The tail motor of a small helicopter drone pushes sideways with up to 3 N, 314 mm behind the front end of the boom that carries it. Measured from that end, a clamp grips the boom from 0 to 34 mm, a braced saddle from 130 to 150 mm and the motor's holder from 281 to 298 mm, all with 9 mm bores. Clamp and holder each have a key on the underside, 1.9 mm wide, that reaches 2 mm in from the boom's end and 0.8 mm deep, to keep the propeller upright; three 1.9 mm motor wires must pass inside without chafing, and ten booms are needed a year for use in salt air.

Three bores of 9 mm and wires inside call for a round tube. I saw 9 x 1 mm aluminium tube to 298 mm and anodise it against salt. It weighs about 20 g.

The worst bending is at the saddle: 3 N x (314 − 140) mm = 0.52 N·m. With a section modulus of 45 mm³ that is 11.5 MPa, so strength is no concern; the diameter serves stiffness. The 7 mm bore takes the three wires, which bundle to 4.1 mm, and leaves room for a grommet at the front.

The only machining is a notch in the underside of each end, 2 mm wide and 3 mm deep, for the keys. Both are cut in line, so the motor's holder comes out upright without measuring. The keys reach 0.8 mm into a 1 mm wall, so they stay out of the bore. Cross screws would have fixed the angle too, but their ends would sit beside the wires.

The rear end has no grommet, and there the wires can rest on the notch. Square edges could chafe them through, which would cost the tail its thrust. So the inner edges of the rear end and its notch are deburred and rounded by hand to 0.3 mm, before anodising. The rounding ends 0.1 mm short of the holder's key, which keeps its full hold on the notch.

The model, in build123d:

```python
"""Boom. z runs to the rear from its front end, and +x points down. Nothing enters its bore but the tail motor's wires and their grommet."""

from build123d import *

FOOT = (Align.CENTER, Align.CENTER, Align.MIN)
CUT = Mode.SUBTRACT
BOOM_D = 9
BOOM_WALL = 1
BOOM_X0 = 96
BOOM_X1 = 394
NOTCH_W, NOTCH_L = 2, 3  # in both ends of the boom, for the keys of clamp and holder
BOOM_EDGE = 0.3  # rounds the inner edges of the rear end and its notch, where the wires can rest; done before anodising


def make_tube(bore, outside, length):
    with BuildPart() as tube:
        Cylinder(outside / 2, length, align=FOOT)
        if bore:
            Cylinder(bore / 2, length, align=FOOT, mode=CUT)
    return tube.part


BOOM_L = BOOM_X1 - BOOM_X0

with BuildPart() as boom:
    add(Rot(0, 0, 180) * make_tube(BOOM_D - 2 * BOOM_WALL, BOOM_D, BOOM_L))  # turned to keep the model's seam out of the notches
    with BuildSketch(Plane.YZ):
        with Locations((0, 0), (0, BOOM_L)):
            SlotOverall(2 * NOTCH_L, NOTCH_W, rotation=90)
    extrude(amount=BOOM_D, mode=CUT)
    bore = boom.faces().filter_by(GeomType.CYLINDER).sort_by(SortBy.AREA)[-2]
    fillet([e for e in bore.edges() if e.center().Z > BOOM_L - 2 * NOTCH_L], BOOM_EDGE)

result = boom.part
```
